In a geared robot joint, this part carries the planets and turns the moving link. Measure back from its output face.

- Link: six M4 on a 24 mm circle, with three 4 mm dowels on it, midway between screws; 17 N m peak, both ways.
- Output bearing, 30 mm bore, 1,110 N: 3 to 10 mm behind the face.
- Rotor bearing, 12 x 4, on the axis: 7 to 11 behind. A key must reach an M2 screw there from the front.
- Three planets, 18 mm over the tips, on a 23.4 mm circle, each diametrically opposite a dowel. With shims they fill 11.5 to 19 mm behind.
- They run on hardened 4 mm rollers, 484 N each, which also reach into a rear half.
- That half bolts on at 19 with three M2.5 screws on 23.4 mm, between the planets.
- It turns inside gear tips of 39.6 mm.
- 5,000 a year.

The M4 threads leave only 1 mm of metal under the output bearing, and the posts between the planets are slim, so the flange is 7075. It is turned from bar; the bays and holes are milled.

The body is a 30 mm journal with a 32 mm collar that stops the bearing's inner ring. Each planet's bay is 18.8 mm wide, 0.4 mm clear of the tips, and open to the outside. Three posts remain, 7.5 mm long, and take the M2.5 threads with about 1 mm of metal round them.

The rollers are pressed 4 mm deep into holes of 3.98 mm. These lie 30 degrees from the nearest M4 threads, so the two sets pass each other in depth. The dowel holes stand over the posts, 7 mm deep; each dowel carries at most 17/(3 × 0.012) = 472 N. A stepped recess, 10.4 mm at its narrowest, leaves the centre screw in reach and keeps a shoulder for the rotor bearing.

The model, in CadQuery:

```python
"""Output flange. The carrier's front half with its three posts; z = 0 is the output face, and a planet lies on +x."""

import math
import cadquery as cq

PITCH = {2: 0.4, 2.5: 0.45, 3: 0.5, 4: 0.7}
DRILL_POINT, DRILL_PAST = 140, 2  # degrees; pitches drilled past a thread
REAM_STOCK, REAM_PAST = 0.2, 0.6
EDGE, LEAD_IN = 0.2, 0.3
LENGTH = 40
FLANGE_PROUD = 4
BOSS_H = 3.5
FLANGE_D = 30
OUT_PCD, OUT_N, OUT_M, OUT_DEPTH, OUT_ANGLE = 24, 6, 4, 9, 30  # moving link: 6 x M4 on PCD 24
DOWEL_D, DOWEL_MOUTH, POST_ANGLE = 4, 4.8, 60  # three ISO 8734 dowels of the moving link
DOWEL_DEPTH = 7
RECESS_D, RECESS_DEPTH, THROAT_D, THROAT_DEPTH = 12.5, 4.7, 10.4, 7
OUTPUT_BEARING = (FLANGE_D, 42, 7, 32.3, 39.4)  # 6806-2RS
CARRIER_BEARING = (FLANGE_D, 37, 4, 32.3, 35)  # 6706-ZZ
FRONT_BEARING = (6, 12, 4, 7.7, 10.3)  # MR126-ZZ
SHAFT_FIT = 0.005  # k5: only the inner rings are pressed, which takes about 0.004 of a bearing's radial play
BOND_PLAY = 0.02  # the outer rings slip in and are bonded with retaining compound for 180 C, which holds as the aluminium grows
FRONT_SEAT = FRONT_BEARING[1] + BOND_PLAY
CARRIER_JOURNAL = CARRIER_BEARING[0] + SHAFT_FIT
PLANET_N, PLANET_PCD, PLANET_W = 3, 23.4, 7
PIN_D = 4
PIN_DEPTH = 4
PIN_SEAT = 3.98
SHIM_T = 0.2
END_PLAY = 0.1
GEAR_ROOM = PLANET_W + 2 * SHIM_T + END_PLAY
COLLAR_D, COLLAR_T, POST_BORE, PLANET_ROOM = 32, 1.5, 16, 18.8
TIE_M = 2.5
TIE_PCD = 23.4
TIE_THREAD = 7
SEAT_DEPTH = 2.5
Z_FACE = LENGTH - FLANGE_PROUD
Z_OUTPUT_BEARING = Z_FACE + BOSS_H - SEAT_DEPTH - OUTPUT_BEARING[2]
Z_GEARS = Z_OUTPUT_BEARING - COLLAR_T - GEAR_ROOM
FLANGE_H = LENGTH - Z_GEARS
FLANGE_T = FLANGE_H - GEAR_ROOM


def tan(degrees):
    return math.tan(math.radians(degrees))


def chamfered(profile):
    """The corners (diameter, z) of a closed profile; a third number is that corner's chamfer."""
    corners = []
    for k, (d, z, *chamfer) in enumerate(profile):
        if not chamfer:
            corners.append((d, z))
            continue
        for other in (profile[k - 1], profile[(k + 1) % len(profile)]):
            share = chamfer[0] / math.hypot((other[0] - d) / 2, other[1] - z)
            corners.append((d + (other[0] - d) * share, z + (other[1] - z) * share))
    return corners


def turned(profile):
    points = [(d / 2, z) for d, z in chamfered(profile)]
    return cq.Workplane("XZ").polyline(points).close().revolve(360, (0, 0, 0), (0, 1, 0))


def point_of(drill):
    return drill / 2 / tan(DRILL_POINT / 2)


def blind_thread(m, depth):
    """From its mouth down to the point of its core hole."""
    core, drilled = m - PITCH[m], depth + DRILL_PAST * PITCH[m]
    return turned([(0, 0), (m + 2 * EDGE, 0), (m, -EDGE), (m, -depth), (core, -depth), (core, -drilled), (0, -drilled - point_of(core))])


def reamed_hole(d, depth, mouth):
    """Reamed to its depth, with the pilot drill's end below."""
    pilot, drilled = round(d - REAM_STOCK, 1), depth + REAM_PAST
    return turned([(0, 0), (mouth, 0), (d, (d - mouth) / 2), (d, -depth), (pilot, -depth), (pilot, -drilled), (0, -drilled - point_of(pilot))])


def from_below(hole, z):
    """The hole turned over, with its mouth at z."""
    return hole.rotate((0, 0, 0), (1, 0, 0), 180).translate((0, 0, z))


def around(tool, pcd, n, start=0):
    """n copies of the tool on a pitch circle."""
    shape = tool.val()
    return cq.Workplane("XY").polarArray(pcd / 2, start, 360, n).eachpoint(lambda loc: shape.moved(loc), True)


FLANGE = [
    (RECESS_D, 0, EDGE), (CARRIER_JOURNAL, 0, LEAD_IN), (CARRIER_JOURNAL, COLLAR_T - FLANGE_T), (COLLAR_D, COLLAR_T - FLANGE_T), (COLLAR_D, -FLANGE_H, EDGE),
    (POST_BORE, -FLANGE_H), (POST_BORE, -FLANGE_T), (FRONT_SEAT, -FLANGE_T, LEAD_IN), (FRONT_SEAT, -THROAT_DEPTH),
    (THROAT_D, -THROAT_DEPTH), (THROAT_D, -RECESS_DEPTH, EDGE), (RECESS_D, -RECESS_DEPTH)]

# planets' bays and pin holes
bay = (
    cq.Workplane("XY", origin=(0, 0, -FLANGE_H))
    .moveTo(0, -PLANET_ROOM / 2)
    .lineTo(PLANET_ROOM, -PLANET_ROOM / 2)
    .lineTo(PLANET_ROOM, PLANET_ROOM / 2)
    .lineTo(0, PLANET_ROOM / 2)
    .threePointArc((-PLANET_ROOM / 2, 0), (0, -PLANET_ROOM / 2))
    .close()
    .extrude(GEAR_ROOM)
)
pin_hole = from_below(reamed_hole(PIN_SEAT, PIN_DEPTH, PIN_D + 2 * LEAD_IN), -FLANGE_T)
tie_hole = from_below(blind_thread(TIE_M, TIE_THREAD), -FLANGE_H)

flange = (
    turned(FLANGE)
    .cut(around(bay, PLANET_PCD, PLANET_N))
    .cut(around(pin_hole, PLANET_PCD, PLANET_N))
    .cut(around(tie_hole, TIE_PCD, PLANET_N, POST_ANGLE))
    .cut(around(blind_thread(OUT_M, OUT_DEPTH), OUT_PCD, OUT_N, OUT_ANGLE))
    .cut(around(reamed_hole(DOWEL_D, DOWEL_DEPTH, DOWEL_MOUTH), OUT_PCD, PLANET_N, POST_ANGLE))
)

result = flange
```
